- Holds a surveying telescope's optics in line while it tilts. Telescope: 1.1 kg.
- Datum: sight line (Y forward) crosses tilt axis (X); Z up.
- Trunnion flanges: 40 mm, at X ±32; 14 mm spigots; four M2.5 on a 22.6 mm square; 9 mm cable way.
- Objective cell: 44 mm, Y 23.6 to 58. Splitter cube: 25 mm, centre Y −2.
- Focusing slide: 22 mm, 20 long, centre Y −30, travel ±3.5. Its nut, 6 wide, spans Y −36.5 to −23 and rises to a screw at Z 20.4, journal 5 mm. Stop the nut at both ends.
- Eyepiece housing: face Y −45; M2.5 at (X, Z) 18, 0 and −9, ±17.
- Sealed covers: Z ±28.5; M2.5 at (X, Y) ±22.5, −40.2 and ±26.5, 52.8.
- Carriers inside, M2.5 at (X, Y): sensors ±18, −14 on Z 20; laser ±9, 32 on Z 28, its beam going down into the objective's tube at X 0, Y 47.5 through a 4 mm hole; circuit board ±24, −27 and 23 on Z −27.
- Uprights: X ±35.5.
- IP65, −20 to +50 °C; 3,000 a year.

Every optical seat refers to the same two axes, so they belong in one piece. A bolted tube and box would add joints that can shift. A380 is die-cast, and the two bores, the trunnion seats and the eyepiece housing's face are machined afterwards. The splitter's tray and the carriers' seats stay as cast.

The casting is a box 63 mm wide and 57 mm high, open above and below, with a 3 mm web across the middle. Both halves of the die then draw freely, and the electronics are reached from either side. Two slides core the bores along the sight line.

The objective's 44 mm bore lies in a tube 50 mm across, and the slide's 22 mm bore in one of 28 mm, so both have 3 mm walls. Between them a tray takes the splitter cube. Its walls lean in with the draft, so the room on each side is 0.55 mm at the tray's rim and 0.3 mm at its floor.

A slot 7.2 mm wide runs from Y −40 to −19.5 over the slide. The nut passes through it, and its ends stop the nut at ±3.5 mm, within the casting's tolerance, as they aren't machined. Straight walls would drag on the die, so those of this slot and of the two cable openings in the web have 1° of draft. They open upward, by 0.05 mm over 3 mm, and the nut meets the slot's ends at the slide's bore, where the slot is shortest and the draft adds only 0.03 mm to the travel each way.

The walls are about 3.4 mm thick at the open rims, which gives the covers a land to seal on. Bosses carry the boards and optics at their heights.

The trunnion flanges meet the body metal on metal. Dry, that joint would let water into the cable way and miss IP65, so the flange faces are coated with anaerobic sealant at assembly. It fills the gaps that the metal leaves and doesn't hold the faces apart, so the tilt axis stays where it was machined. It hardens only between bare metal, so these faces stay unpainted. The flanges' screw holes, 8.9 mm deep in 6.5 mm of metal, break into the box too, but the screws are set with thread lock, which closes the threads.

The model, in CadQuery:

```python
"""Telescope body."""

import math
import cadquery as cq

DRAFT = 1
PITCH = {1.6: 0.35, 2: 0.4, 2.5: 0.45, 3: 0.5, 4: 0.7, 5: 0.8, 6: 1}
SHAFT_BORE = 9
TRUNNION_X = 32
TRUNNION_FLANGE = 40
TRUNNION_PILOT = 14
TRUNNION_SCREW = 11.3
EYE_D = 8.2
SCOPE_X = 31.5
SCOPE_REAR = -45
SCOPE_FRONT = 58
SCOPE_Z = 28.5
SCOPE_WALL = 3.4
SCOPE_SCREWS = [(s * x, y) for x, y in ((22.5, -40.2), (26.5, 52.8)) for s in (-1, 1)]
CELL_D = 44
OBJECTIVE_Y = 26.6
FOLD_Y = 47.5
SLIDE_D, SLIDE_Y, FOCUS_TRAVEL, SPLITTER, SPLITTER_Y = 22, -30, 3.5, 25, -2
SENSOR_Z = 20
SENSOR_SCREWS = [(-18, -14), (18, -14)]
MODULE = 0.6
PINION_TEETH = 17
RING_TEETH = 85
FOCUS_Z = MODULE * (RING_TEETH - PINION_TEETH) / 2
NUT_W = 6
NUT_Y = (-6.5, 7)
HOUSING_SCREWS = [(18, 0), (-9, 17), (-9, -17)]
LASER_SEAT = 28
LASER_SCREWS = [(-9, 32), (9, 32)]
RANGE_Z, RANGE_SCREWS = -27, [(x, y) for y in (-27, 23) for x in (-24, 24)]


def boxes(w, h, r, *places):
    return cq.Sketch().push(places).rect(w, h).reset().vertices().fillet(r)


def rect(u0, u1, v0, v1, r):
    return boxes(u1 - u0, v1 - v0, r, ((u0 + u1) / 2, (v0 + v1) / 2))


def across_x(x):
    return cq.Workplane("YZ", origin=(x, 0, 0))


def across_y(y):
    """Extrusions from here run toward -y."""
    return cq.Workplane("XZ", origin=(0, y, 0))


def across_z(z):
    return cq.Workplane("XY", origin=(0, 0, z))


def plain(at, along, d, depth):
    along = cq.Vector(*along)
    return [cq.Solid.makeCylinder(d / 2, depth + 0.3, cq.Vector(*at) - along * 0.3, along)]


def tapped(at, along, size, depth):
    """A drilled hole, and its thread at the major diameter."""
    pitch = PITCH[size]
    return plain(at, along, round(size - pitch, 2), depth + 3 * pitch) + plain(at, along, size, depth)


UP = (0, 0, 1)
DOWN = (0, 0, -1)
AHEAD = (0, 1, 0)
TRUNNION_SCREWS = [(x * TRUNNION_SCREW, y * TRUNNION_SCREW) for x in (-1, 1) for y in (-1, 1)]
TUBE_START = SPLITTER_Y + SPLITTER / 2 + 0.8
TRAY = (SPLITTER / 2 + 0.8, SPLITTER_Y - SPLITTER / 2 - 0.8, -SPLITTER / 2)  # the splitter's tray: half width, rear wall, floor
FOCUS_SLOT = rect(-NUT_W / 2 - 0.6, NUT_W / 2 + 0.6, SLIDE_Y + NUT_Y[0] - FOCUS_TRAVEL, SLIDE_Y + NUT_Y[1] + FOCUS_TRAVEL, 0.6)  # its ends stop the nut


def scope_outline(inset=0.0):
    return rect(inset - SCOPE_X, SCOPE_X - inset, SCOPE_REAR + 0.4 + inset, SCOPE_FRONT - inset, max(5 - inset, 2))


def telescope_casting():
    # Drafted both ways from the parting at z = 0.
    body = across_z(0).placeSketch(scope_outline()).extrude(SCOPE_Z, both=True, taper=0.7)
    trunnions = (
        across_z(0)
        .rect(2 * TRUNNION_X + 1.4, 50)
        .extrude(SCOPE_Z, both=True, taper=DRAFT)
        .intersect(across_x(-40).circle((TRUNNION_FLANGE + 1) / 2).extrude(80))
    )
    body = body.union(trunnions)
    body = body.union(across_y(SCOPE_REAR + 1.5).circle(27).extrude(2))

    for s in (-1, 1):
        body = body.cut(
            across_z(s * SCOPE_Z)
            .placeSketch(scope_outline(SCOPE_WALL + 0.3))
            .extrude(-s * (SCOPE_Z - 1.5), taper=1.5)
        )
    for x, y in SCOPE_SCREWS:
        end = math.copysign(26.9, x)
        body = body.union(
            across_z(0)
            .center((x + end) / 2, y)
            .slot2D(abs(end - x) + EYE_D + 0.2, EYE_D + 0.2)
            .extrude(SCOPE_Z, both=True, taper=0.7)
        )
    body = body.union(
        across_z(0).placeSketch(boxes(5.4, 32, 2, (-28, 0), (28, 0))).extrude(16, both=True, taper=DRAFT)
    )

    for start, end, d in ((SCOPE_REAR + 2, TRAY[1], SLIDE_D + 6), (TUBE_START, SCOPE_FRONT - 2, CELL_D + 6)):
        tube = (
            across_z(0)
            .center(0, (start + end) / 2)
            .rect(60, end - start)
            .extrude(SCOPE_Z, both=True, taper=DRAFT)
            .intersect(across_y(end).circle(d / 2).extrude(end - start))
        )
        body = body.union(tube)

    body = body.union(
        across_z(0)
        .placeSketch(rect(-TRAY[0] - 3, TRAY[0] + 3, TRAY[1] - 2.5, TUBE_START + 2, 2))
        .extrude(TRAY[2] - 2.5, taper=2)
    )
    body = body.union(across_z(19).placeSketch(boxes(8, 19, 3, *LASER_SCREWS)).extrude(LASER_SEAT - 19, taper=2))
    body = body.union(across_z(1).pushPoints(SENSOR_SCREWS).circle(3.8).extrude(SENSOR_Z - 1, taper=DRAFT))
    for x, y in RANGE_SCREWS:
        body = body.union(
            across_z(-1)
            .center(x * 1.075, y)
            .slot2D(abs(x) * 0.15 + 6.6, 6.6)
            .extrude(RANGE_Z + 1, taper=DRAFT)
        )
    for x, z in HOUSING_SCREWS:
        for end in (z + math.copysign(4, z),) if z else (-4, 4):
            body = body.union(
                across_z(0)
                .placeSketch(rect(x - 4, x + 4, SCOPE_REAR + 2, SCOPE_REAR + 8, 1.5))
                .extrude(end, taper=DRAFT)
            )

    body = body.cut(
        across_z(16).placeSketch(rect(-TRAY[0], TRAY[0], TRAY[1], TUBE_START, 1)).extrude(TRAY[2] - 16, taper=DRAFT)
    )
    # ways for the cables; like the slot, they open upward for the die
    body = body.cut(across_z(-2).placeSketch(boxes(8, 12, 2, (-20.5, 0), (20.5, 0))).extrude(4, taper=-DRAFT))
    body = body.cut(across_z(9).placeSketch(FOCUS_SLOT).extrude(6, taper=-DRAFT))

    # front bore
    body = body.cut(across_y(SCOPE_FRONT).circle((CELL_D - 0.5) / 2).extrude(SCOPE_FRONT - TUBE_START - 3, taper=0.6))
    body = body.cut(across_y(TUBE_START + 3).circle((SPLITTER + 1) / 2).extrude(3.6, taper=DRAFT))
    # rear bore
    return body.cut(
        across_y(SCOPE_REAR - 1).circle((SLIDE_D - 0.5) / 2).extrude(SCOPE_REAR - 1 - TRAY[1] - 0.6, taper=0.6)
    )


TELESCOPE_HOLES = [
    *[tapped((x, y, s * SCOPE_Z), (0, 0, -s), 2.5, 6.5) for s in (-1, 1) for x, y in SCOPE_SCREWS],
    *[tapped((s * TRUNNION_X, *at), (-s, 0, 0), 2.5, 7.5) for s in (-1, 1) for at in TRUNNION_SCREWS],
    *[plain((s * TRUNNION_X, 0, 0), (-s, 0, 0), SHAFT_BORE, 11) for s in (-1, 1)],
    *[tapped((x, SCOPE_REAR, z), AHEAD, 2.5, 6) for x, z in HOUSING_SCREWS],
    plain((0, SCOPE_REAR, FOCUS_Z), AHEAD, 5, 6),  # reamed
    *[tapped((*at, LASER_SEAT), DOWN, 2.5, 5.2) for at in LASER_SCREWS],
    *[tapped((*at, SENSOR_Z), DOWN, 2.5, 6) for at in SENSOR_SCREWS],
    *[tapped((*at, RANGE_Z), UP, 2.5, 6) for at in RANGE_SCREWS],
    plain((0, FOLD_Y, CELL_D / 2 + 3), DOWN, 4, 6),
]

body = telescope_casting()
body = body.cut(across_y(SCOPE_FRONT).circle(CELL_D / 2).extrude(SCOPE_FRONT - OBJECTIVE_Y + 3))
body = body.cut(across_y(TRAY[1] + 1).circle(SLIDE_D / 2).extrude(TRAY[1] + 1 - SCOPE_REAR + 1))
body = body.cut(across_y(SCOPE_REAR).circle(28).extrude(1))
for s in (-1, 1):
    # stays bare, for the anaerobic sealant under the flange
    body = body.cut(across_x(s * TRUNNION_X).circle((TRUNNION_FLANGE + 2) / 2).extrude(s))
    body = body.cut(across_x(s * TRUNNION_X).circle(TRUNNION_PILOT / 2).extrude(-s * 2.5))
body = body.cut(cq.Workplane().newObject([tool for hole in TELESCOPE_HOLES for tool in hole]))

result = body
```
